A pallet stacker's lift mast is bolted to its welded chassis at four places, two low and two high. We need the seats on the chassis that take the screws, preferably one part for all four.

- Each screw is an M16 x 45 and passes through a 20 mm steel lug on the mast.
- Low seats: the lug's rear face stands 80 mm in front of the chassis's front wall. The screw runs level, 30 mm above the leg's top face and 25 mm inboard of the side plate.
- High seats: the lug lies flat, its underside level with the side plate's top edge. The screw runs down, 25 mm inboard of the plate and 30 mm behind its front edge.
- The laden mast pulls each high seat forward with about 16 kN and pushes each low seat back with the same force.
- The chassis is welded S355 plate, painted, for indoor use.
- 1,200 a year.

All four places can share one block if its sizes come from the low seat. Its length of 80 mm fills the gap between wall and lug. A height of 60 and a width of 50 mm put the screw in the middle, 30 mm above the leg and 25 mm from the side plate. Stood on end, the same block meets the high seat's 25 and 30 mm.

It is S355 flat bar, sawn to length, drilled and tapped, and it welds to the chassis with ordinary MAG wire. At 50 mm thick it chills the weld, which could then crack, so the joint is first warmed to about 120 °C. The lug leaves 25 mm of screw, about one and a half diameters, so the thread is 30 mm deep and the tap drill goes to 36. The push of 16 kN on the 60 x 50 mm end is only 5 MPa. At the high seats the same force shears the screw with 16,000 / 157 = 102 MPa. No other face needs machining.

The part in OpenSCAD (millimetres):

```openscad
// Mast block, drawn as it stands at a high seat: the lug lies on z = 0, and x runs forward.
// At a low seat z points forward and x up.

$fn = 96;

BLOCK_L = 80;
BLOCK_W = 50;
BLOCK_H = 60;
PITCH = 2;  // M16

eps = 0.01;

// Hole that runs down the z axis from z = 0.
module drilled(diameter, depth) {
    translate([0, 0, -depth])
        cylinder(d = diameter, h = depth + eps);
}

// Blind thread, with the tap drill three pitches deeper.
module tapped(size, depth, pitch = PITCH) {
    drilled(size, depth);
    drilled(size - pitch, depth + 3 * pitch);
}

difference() {
    translate([-BLOCK_H / 2, -BLOCK_W / 2, -BLOCK_L])
        cube([BLOCK_H, BLOCK_W, BLOCK_L]);
    tapped(16, 30);
}
```
